This case holds the last gear and the output bearing in a robot's wrist. Distances run along the flange axis from the wrist centre; everything enters from the front.

- Wrist body: 60 mm bore, seat face at 86, eight M3 threads on a 66 circle, recess 72.5 wide from 86 to 97.
- Fixed gear ring: 50 across, front face at 60.5, six M3 clearance holes on a 44 circle. A motor adapter's rim behind it reaches 57.
- Turning inside: a cup 35.3 across up to 79, then a disc 36 across up to 82.
- Crossed roller bearing 30 x 55 x 10, from 82 to 92. A retainer with a 55 mm spigot, 1.2 long, must squeeze its split outer ring before touching the case.

Grease must not escape at gear ring or retainer. Peak torque is 30 N m; the load is 69 N, 129 mm ahead of the bearing. 300 a year.

Gear ring, bearing and wrist bore must share one axis, so the case is turned from aluminium 6061 and then drilled from both ends.

At the back a rim from 58 to 60.5 centres the gear ring with 0.03 mm of play. Six M3 threads, 7.5 mm deep, sit in a 10 mm wall. Peak torque puts 30 / 0.022 / 6 = 227 N on each. The bore, 37 mm beside the gear ring and 38 mm beyond, clears the turning cup by at least 0.8 mm.

The bearing presses in by 0.01 mm against a shoulder at 82, opened to 47 mm so that only the outer ring touches. The case ends at 93, 1 mm past the bearing. The 1.2 mm spigot therefore reaches the ring first and leaves 0.2 mm open.

Two steps hold O-rings: 39.1 mm across at the gear ring and 59.2 mm at the retainer. Outside, only the last 10 mm before the flange fits the bore; behind it the case is 58 mm, which eases entry.

CAD program (OpenSCAD, mm):

```openscad
// J6 gear case.

$fn = 192;

eps = 0.01;

FIT = 0.03;
PRESS = 0.01;
EDGE = 0.2;
CLEAR_M3 = 3.4;
TAPPED_M3 = 3;

SPLINE_PILOT = 2.5;  // how far the case's rim reaches back over the circular spline, the fixed gear ring
CORD_GROOVE = [2.1, 1.15];
CROSSED_D = 55;
CROSSED_X = 82;
CROSSED_END = CROSSED_X + 10;
CASE_D = 60;
CASE_FLANGE = 72;
CASE_SEAT = 86;
SPLINE_X = 60.5;
SPLINE_D = 50;
SPLINE_CORD = 37;  // the O-ring between circular spline and case
SPLINE_CORD_SEAT = [39.1, 0.75];
NIP = 0.2;  // left open between case and retainer, so that the screws squeeze the bearing's outer ring
CASE_END = CROSSED_END + 1;
CASE_CORD_X = CASE_END + NIP - CORD_GROOVE[1];  // under the O-ring round the retainer's spigot
CASE_START = SPLINE_X - SPLINE_PILOT;
SPLINE_SCREW_DEPTH = 7.5;

// (diameter, z where it ends) for each step outside and inside, rising from CASE_START
OUTSIDE = [
    [CASE_D - 2, CASE_SEAT - 10],
    [CASE_D - FIT, CASE_SEAT],
    [CASE_FLANGE, CASE_END]
];
INSIDE = [
    [SPLINE_D + FIT, SPLINE_X],
    [SPLINE_CORD_SEAT[0], SPLINE_X + SPLINE_CORD_SEAT[1]],
    [SPLINE_CORD, SPLINE_X + 3],
    [38, CROSSED_X - 2],
    [47, CROSSED_X],
    [CROSSED_D - PRESS, CASE_CORD_X],
    [CROSSED_D + 2 * CORD_GROOVE[0], CASE_END]
];

function stairs(start, steps) = [
    for (k = [0 : len(steps) - 1], z = [k == 0 ? start : steps[k - 1][1], steps[k][1]])
        [steps[k][0] / 2, z]
];

function reversed(points) = [for (k = [len(points) - 1 : -1 : 0]) points[k]];

// Chamfers the outside square corners of an outline, edge long on each side.
module eased(edge) {
    d = edge / (2 - sqrt(2));
    offset(delta = d, chamfer = true)
        offset(delta = -d)
            children();
}

// Places children at n points on a circle.
module ring(d, n, start = 0) {
    for (k = [0 : n - 1])
        rotate([0, 0, start + 360 * k / n])
            translate([d / 2, 0, 0])
                children();
}

difference() {
    rotate_extrude()
        eased(EDGE)
            polygon(concat(stairs(CASE_START, OUTSIDE), reversed(stairs(CASE_START, INSIDE))));

    // wrist screws
    translate([0, 0, CASE_SEAT - 0.6])
        ring(66, 8, 22.5)
            cylinder(d = CLEAR_M3, h = CASE_END - CASE_SEAT + 0.6 + eps);

    // spline screws
    translate([0, 0, SPLINE_X - eps])
        ring(44, 6, 15)
            cylinder(d = TAPPED_M3, h = SPLINE_SCREW_DEPTH + eps);
}
```
